Behind a muffler, the gas tube must widen into a visible round tailpipe tip. The tube is 76.1 mm outside and 73.1 mm inside, and its square-cut end is the datum; the tip's outer skin, 101.6 mm across and 1.2 mm thick, begins 32 mm further back, and an inner tube of 88.9 mm is to end against the inside of this transition. All three are welded to it, the outside is on show, the gas reaches 600 °C, and the year's need is 3,000.

A round, thin, tapering piece at 3,000 a year suits spinning, which needs only a former. I take 1.2 mm 304, the same thickness as the tip's skin, so that the two edges butt evenly and the weld can be polished out.

The small end is a land with a 73.1 mm hole, flush with the tube's bore. The tube's end butts on it; the corner's 4 mm radius falls away less than 0.1 mm under the tube's wall.

From there the wall opens at 22.6° to the axis. The inner tube meets it 13.8 mm from the datum, where the inside is 88.9 mm across. It leads into a short straight skirt, 101.6 mm across, which lines up with the skin. The small end's 4 mm radius is over twice the sheet's thickness, so there the metal flows over the former without a sharp fold.

Where the wall meets the skirt, 26 mm from the datum, a plain joint of the two would leave a sharp 22.6° corner, on the side that is on show. This corner therefore has a radius of 12 mm outside and 10.8 mm inside, which leaves the skirt's last 3.6 mm straight to meet the skin.

The part in CadQuery (millimetres):

```python
"""Tip cone."""

from math import atan2, degrees, radians, tan
import cadquery as cq

SHEET = 1.2
PIPE_D, PIPE_WALL = 76.1, 1.5  # stock size for 3 inch exhaust tube
PIPE_BORE = PIPE_D - 2 * PIPE_WALL
TIP_D = 101.6
CONE_L = 32
CONE_SKIRT = 6
CONE_R = 4
CONE_LAND_D = 80
CONE_ANGLE = degrees(atan2((TIP_D - CONE_LAND_D) / 2, CONE_L - CONE_SKIRT))


def cone_form(inset):
    """The outside of the tip's cone as a solid, or at inset SHEET its inside."""
    land, rim = CONE_LAND_D / 2 - inset * tan(radians(45 - CONE_ANGLE / 2)), TIP_D / 2 - inset
    shoulder = CONE_L - CONE_SKIRT + inset * tan(radians(CONE_ANGLE / 2))
    return (
        cq.Workplane("XZ")
        .polyline([(0, inset), (land, inset), (rim, shoulder), (rim, CONE_L), (0, CONE_L)])
        .close()
        .revolve(360, (0, 0), (0, 1))
        .faces("<Z")
        .edges()
        .fillet(CONE_R - inset)
        .faces("%CYLINDER")
        .edges("<Z")  # where the wall meets the skirt
        .fillet(3 * CONE_R - inset)
    )


cone = (
    cone_form(0)
    .cut(cone_form(SHEET))
    .cut(cq.Workplane("XY").circle(PIPE_BORE / 2).extrude(CONE_L))
)

result = cone
```
